This cover closes the battery bay in the belly of a toy quadcopter and is opened by hand at each battery change. Datum: craft centre, y toward the tail, z up from the belly's outer face.

- Opening: 28.8 mm wide at the roof, 29.1 mm at the belly, from y = -14.5 out through the tail, up to a roof at z = 12.2. The cover continues the shell's outer skin.
- Hinge windows: in both side walls at y = -12.7, z = 1.65, 1.8 mm wide. The 0.8 mm belly plate ends there at x = ±15.45.
- Catch sills: x = ±14.46, y = 22.6, z = 8, under windows 8 mm wide.
- Cell: 25 x 43 x 9 mm, against the roof, from y = -27 to 16. It presses down with 3.1 N in a 20 g landing. Two ramps in the shell, level from y = -18.2 forward, end 0.5 mm below its nose.
- Sponge pad under the cell: 22 x 6 x 3.5 mm, at y = -3.5.
- Battery connector: on the cover's floor, y = 20 to 27.
- Swing: about 100 degrees.
- 100,000 a year.

The cover must hinge, snap and carry the cell as one piece, so it is moulded in PP, which bends without cracking. It is 28.2 mm wide, leaving 0.3 mm at each side near the roof and 0.5 mm at the belly.

The plate is bowed to spring two 1.6 mm pivots into their windows, where they reach 1.15 mm over the belly plate. Between the pivots the front edge is cut back to y = -13.3, so that it swings clear of the cell.

Each catch is a tongue 7 mm wide that bites 0.7 mm. Its 25 degree lead shuts easily, and its 55 degree return lets a pull at the nail notch open it.

A low frame, 0.6 mm undersize, grips the sponge. Two cross ribs end 0.5 mm below the cell and, with the shell's ramps under its nose, take it in a hard landing. Another rib, 0.6 mm behind the cell, stops it from sliding back. Four slots air the cell.

CAD program (FreeCAD, mm):

```python
"""Battery cover. The belly's outer face, z = 0 in the brief, is at z = 34 here; x and y are the brief's."""

import math
import FreeCAD as App
import Part
from FreeCAD import Vector

ROTOR_SQUARE = 170
ROTOR_S = ROTOR_SQUARE / math.sqrt(2)
ARMS = {"front left": 315, "front right": 225, "rear right": 135, "rear left": 45}
DRAFT = 0.8
WALL = 0.8  # thin-wall PP, which fills to the pods and gives in a crash
SEAM, BELLY = 49, 34
WAIST, POD_R = 36.5, 16
OUTLINE = [
    (WAIST / math.sqrt(2), WAIST / math.sqrt(2), (0.20, 2.7, 11.0)),
    (29.5, 22.6, (0.20, 3.4, 10.5)),
    (35.0, 19.8, (0.18, 5.6, 9.3)),
    (42.0, 18.0, (0.15, 7.8, 8.0)),
    (52.0, 16.3, (0.13, 8.4, 6.9)),
    (65.0, 14.1, (0.12, 8.0, 6.3)),
    (78.0, 11.9, (0.11, 6.9, 6.1)),
    (88.0, 10.5, (0.10, 6.2, 6.0)),
    (95.0, 10.3, (0.10, 6.1, 6.0)),
    (102.0, 11.8, (0.10, 6.2, 6.0)),
    (109.0, 14.2, (0.10, 6.4, 5.9)),
    (115.0, 15.6, (0.10, 6.5, 5.8)),
    (ROTOR_S, POD_R, (0.10, 6.5, 5.8)),
]
FLANK_DEPTHS = [0, 1, 2, 3, 4, 5, 6, 7.5, 9, 10.5, 12, 13.5, 15]
RIM = 1.1
BAY_X = 14.4
CEILING = 46.2
HATCH = (18, 28.5)  # y of an opening in the bay's roof; the nail notch is cut from its rear edge back
COVER_GAP, COVER_FRONT, LUG_FRONT = 0.3, -13.3, -13.6  # between its lugs the cover ends so near the pivots that its edge swings clear of the cell
COVER_SLOTS, COVER_SLOT_X, COVER_SLOT = (2.7, 12.4), 6.7, (10.6, 4)
COVER_STUDS, COVER_STUD_X, COVER_STUD = (-8.2, 25.6), 7, (2.6, 1.1, 1.6)  # y; x; outside, bore, height
COVER_RIDGE_Y = 28.9
PIVOT_Y, PIVOT_Z, PIVOT_D, PIVOT_X = -12.7, 35.65, 1.6, 16.6
CATCH_Y, CATCH_W, CATCH_SILL, CATCH_BITE, CATCH_T = 22.6, 7, 42, 0.7, 1.4
CATCH_RETURN, CATCH_LEAD, CATCH_LAND = 55, 25, 0.3  # the barb's two ramps, in degrees from the pull, and the land between them
NAIL_NOTCH = (8, 1.6)
CELL = (25, 43, 9)
CELL_FRONT = -27
CELL_PLAY = 0.6
CELL_Z = CEILING - CELL[2]  # the cell lies against the roof
CELL_REST = CELL_Z - 0.5  # top of the ribs below it
CELL_PAD, CELL_PAD_Y, CELL_RIBS = (22, 6, 3.5), -3.5, (7.5, 15.1)  # the sponge's free size, which cover and cell squeeze by a third; its y; y of the two cross ribs
PAD_GRIP = 0.6
SLOPE = math.tan(math.radians(DRAFT))


def pin(d, x, y, tip, root):
    """A boss along z: d across at its tip, with draft toward its root."""
    return Part.makeCone(d / 2, d / 2 + (root - tip) * SLOPE, root - tip, Vector(x, y, tip))


def block(x0, x1, y0, y1, z0, z1):
    return Part.makeBox(x1 - x0, y1 - y0, z1 - z0, Vector(x0, y0, z0))


def rib(x0, x1, y0, y1, tip, root):
    """A rib along z: that rectangle at its tip, with draft toward its root."""
    (x0, x1), (y0, y1) = sorted((x0, x1)), sorted((y0, y1))
    wires = []
    for z, g in ((tip, 0), (root, abs(root - tip) * SLOPE)):
        corners = [Vector(x0 - g, y0 - g, z), Vector(x1 + g, y0 - g, z), Vector(x1 + g, y1 + g, z), Vector(x0 - g, y1 + g, z)]
        wires.append(Part.makePolygon(corners + corners[:1]))
    return Part.makeLoft(wires, True, True)


def rounded_block(width, depth, height, radius, centre):
    """A block standing on its centre point, with its upright edges rounded."""
    box = Part.makeBox(width, depth, height, centre - Vector(width / 2, depth / 2, 0))
    return box.makeFillet(radius, [e for e in box.Edges if e.BoundBox.ZLength > height / 2])


def slot(length, width, height, x, y, z):
    """A round-ended slot along x, as a solid."""
    r, c = width / 2, (length - width) / 2
    a, b = Vector(x - c, y - r, z), Vector(x + c, y - r, z)
    d, e = Vector(x + c, y + r, z), Vector(x - c, y + r, z)
    wire = Part.Wire([
        Part.LineSegment(a, b).toShape(),
        Part.Arc(b, Vector(x + length / 2, y, z), d).toShape(),
        Part.LineSegment(d, e).toShape(),
        Part.Arc(e, Vector(x - length / 2, y, z), a).toShape(),
    ])
    return Part.Face(wire).extrude(Vector(0, 0, height))


def spline(points, start, end, parameters):
    curve = Part.BSplineCurve()
    curve.interpolate(Points=points, InitialTangent=start, FinalTangent=end, Parameters=parameters)
    return curve.toShape()


def flank(row, depth):
    """How far the flank lies inside the seam at that depth."""
    lean, tuck, reach = row[2]
    return lean * depth + tuck * (1 - math.exp(-(depth / reach) ** 2.5))


def contour(z, insets):
    """The four-armed outline at height z, each station drawn in by its inset."""
    half = [Vector(row[0], row[1], 0) for row in OUTLINE]
    near = [Vector(half[1].y, half[1].x, 0)] + half
    ways = [((b - a).normalize() + (c - b).normalize()).normalize() for a, b, c in zip(near, near[1:], near[2:])] + [Vector(1, 0, 0)]
    points = [Vector(p.x + way.y * inset, p.y - way.x * inset, z) for p, way, inset in zip(half, ways, insets)]
    run = [0.0]
    for a, b in zip(half, half[1:]):
        run.append(run[-1] + (b - a).Length)
    side = spline(points[::-1] + [Vector(p.y, p.x, z) for p in points[1:]], Vector(-1, 0, 0), Vector(0, 1, 0),
                  [run[-1] - r for r in run[::-1]] + [run[-1] + r for r in run[1:]])
    r = points[-1].y
    turns = [math.pi * k / 8 for k in range(9)]
    pod = spline([Vector(ROTOR_S + r * math.sin(a), -r * math.cos(a), z) for a in turns], Vector(r, 0, 0), Vector(-r, 0, 0), turns)
    return Part.Wire([edge.rotated(Vector(0, 0, 0), Vector(0, 0, 1), angle) for angle in sorted(ARMS.values()) for edge in (pod, side)])


def flanks(wall=0):
    """The shell's flanks below the seam, wall inside the skin; the wall thickens to the rim."""
    def inset(row, depth):
        slope = (flank(row, depth + 0.4 * wall + 0.05) - flank(row, depth + 0.4 * wall)) / 0.05
        return flank(row, depth) + (wall * math.hypot(1, slope) if depth else wall) + wall * (RIM / WALL - 1) * math.exp(-(depth / 2) ** 2)
    return Part.makeLoft([contour(SEAM - depth, [inset(row, depth) for row in OUTLINE]) for depth in FLANK_DEPTHS], True, False, False, 8)


SILL_X = BAY_X + (CEILING - CATCH_SILL) * SLOPE
BARB_Z = CATCH_SILL + 0.03 + CATCH_BITE / math.tan(math.radians(CATCH_RETURN))

half, inner = BAY_X - COVER_GAP, BELLY + WALL

# a springy tongue whose barb rides over the bay's wall
barb, neck = SILL_X + CATCH_BITE, half + 0.1
root = BARB_Z - (barb - neck) / math.tan(math.radians(CATCH_RETURN))
tip = BARB_Z + CATCH_LAND + (barb - neck) / math.tan(math.radians(CATCH_LEAD))
profile = [(half - CATCH_T, inner - 0.2), (half, inner - 0.2), (half, inner), (neck, root), (barb, BARB_Z),
           (barb, BARB_Z + CATCH_LAND), (neck, tip), (half - 0.9, tip)]
profile = [Vector(x, CATCH_Y - CATCH_W / 2, z) for x, z in profile]
catch = Part.Face(Part.makePolygon(profile + profile[:1])).extrude(Vector(0, CATCH_W, 0))

axle = Part.makeCylinder(PIVOT_D / 2, PIVOT_X - half + 1.1, Vector(half - 1.1, PIVOT_Y, PIVOT_Z), Vector(1, 0, 0))
axle = axle.makeChamfer(0.25, [e for e in axle.Edges if e.CenterOfMass.x > PIVOT_X - 0.01])
pivot = block(half - 1.2, half, LUG_FRONT, PIVOT_Y + 1.6, inner - 0.2, PIVOT_Z).multiFuse([
    block(half - 1.2, half, LUG_FRONT, COVER_FRONT, BELLY, inner),
    axle,
]).removeSplitter()

studs = [(side * COVER_STUD_X, y) for y in COVER_STUDS for side in (1, -1)]
skin = flanks().common(block(-half, half, COVER_FRONT, WAIST + 6, BELLY - 1, CEILING - 0.1))
room = flanks(WALL).common(block(-half - 1, half + 1, COVER_FRONT - 1, WAIST + 7, inner, CEILING + 1))
cover = skin.cut(room)
cover = cover.multiFuse([catch, pivot, catch.mirror(Vector(0, 0, 0), Vector(1, 0, 0)), pivot.mirror(Vector(0, 0, 0), Vector(1, 0, 0))]).removeSplitter()
cover = cover.cut(block(-NAIL_NOTCH[0] / 2, NAIL_NOTCH[0] / 2, HATCH[1], WAIST + 6, CEILING - 0.1 - NAIL_NOTCH[1], CEILING))

added = [rib(-11, 11, y - 0.4, y + 0.4, CELL_REST, inner - 0.2) for y in CELL_RIBS]  # they take the cell in a hard landing
tie = CATCH_Y - CATCH_W / 2 + 0.6
added.append(rib(-half + 0.8, half - 0.8, tie - 0.4, tie + 0.4, inner + 1.2, inner - 0.2))  # stiffens the plate between the catches
added += [rib(side * (half - 1), side * (half - 0.2), PIVOT_Y + 1.2, tie - 1.9, inner + 2, inner - 0.2) for side in (1, -1)]
# a frame that grips the sponge pad
pad = Vector(0, CELL_PAD_Y, inner)
frame = rounded_block(CELL_PAD[0] - PAD_GRIP + 1.4, CELL_PAD[1] - PAD_GRIP + 1.4, 1.4, 1.4, pad)
added.append(frame.cut(rounded_block(CELL_PAD[0] - PAD_GRIP, CELL_PAD[1] - PAD_GRIP, 1.4, 0.7, pad)))
added.append(rib(-6, 6, CELL_FRONT + CELL[1] + CELL_PLAY, CELL_FRONT + CELL[1] + CELL_PLAY + 0.8, CELL_Z + 3, inner - 0.2))  # keeps the cell from sliding back
added += [pin(COVER_STUD[0], x, y, BELLY - COVER_STUD[2], BELLY + 0.2) for x, y in studs]
added.append(rib(-half + 2, half - 2, COVER_RIDGE_Y - 0.4, COVER_RIDGE_Y + 0.4, BELLY - 0.7, BELLY + 0.2))  # finger ridge
cover = cover.multiFuse(added).removeSplitter()

low, through = BELLY - COVER_STUD[2], COVER_STUD[2] + WALL + 0.1
for y in COVER_SLOTS:
    for side in (1, -1):
        cover = cover.cut(slot(COVER_SLOT[0], COVER_SLOT[1], through, side * COVER_SLOT_X, y, low))
for x, y in studs:
    cover = cover.cut(Part.makeCylinder(COVER_STUD[1] / 2, through, Vector(x, y, low)))

result = cover.removeSplitter()
Part.show(result)
```
